- Job: carries a free-standing salon chair on its feet and keeps it from tipping.
- Datum: centre of the plate's underside.
- Feet: four, 45 mm across, stuck beneath at 460 mm pitch both ways.
- Pump: a round iron block, 73 mm across, stands at the centre. It has six M6 threads on a 56 mm circle, 15 mm deep. Countersunk M6 × 20 screws enter from below, and nothing may stand proud there.
- Decorative skin: 0.61 mm sheet between plate and pump. Its flat inside reaches 251.6 mm from the centre each way, with the corners rounded to suit a 25 mm outside radius.
- Load: up to 2,000 N on any one pair of feet when a client leans.
- Wet floors; the plate is hidden by the skin.
- 1,500 a year.

The plate has to be stiff, flat and cheap, and nobody sees it. I use S355 sheet, laser-cut, countersunk and painted black.

It is 503 mm square with 22.5 mm corners, which keeps its sharp edge just inside the flat of the skin.

The thickness is 6.35 mm. At the pump's edge, one pair of feet bends it by 2,000 × 193.5 = 387 N m. Over the full width that is 115 MPa, and the stress is higher close to the pump, so a sample should be loaded there.

Thickness also suits the screws. About 13 mm of each M6 × 20 reaches the block, short of the 15 mm thread. The 90° countersinks are 13.5 mm wide and leave 2.9 mm of straight hole under each head. A 4 mm plate would leave about 0.5 mm.

The model, in FreeCAD:

```python
"""Base plate."""

from math import cos, radians, sin

import FreeCAD as App
import Part
from FreeCAD import Vector

M6_CLEAR = 6.6
M6_SINK = 13.5
BASE, BASE_CORNER, PLATE_T, PLATE_INSET = 508, 25, 6.35, 2.5
BASE_SCREW_CIRCLE = 56
BASE_SCREWS = [(BASE_SCREW_CIRCLE / 2 * cos(radians(a)), BASE_SCREW_CIRCLE / 2 * sin(radians(a))) for a in range(0, 360, 60)]

side = BASE - 2 * PLATE_INSET
plate = Part.makeBox(side, side, PLATE_T, Vector(-side / 2, -side / 2, 0))
corners = [e for e in plate.Edges if e.BoundBox.ZLength > PLATE_T / 2]
result = plate.makeFillet(BASE_CORNER - PLATE_INSET, corners)

# ISO 10642 M6
for x, y in BASE_SCREWS:
    hole = Part.makeCylinder(M6_CLEAR / 2, PLATE_T + 2, Vector(x, y, -1))
    sink = Part.makeCone(M6_SINK / 2, 0, M6_SINK / 2, Vector(x, y, 0))
    result = result.cut(hole).cut(sink)

Part.show(result)
```
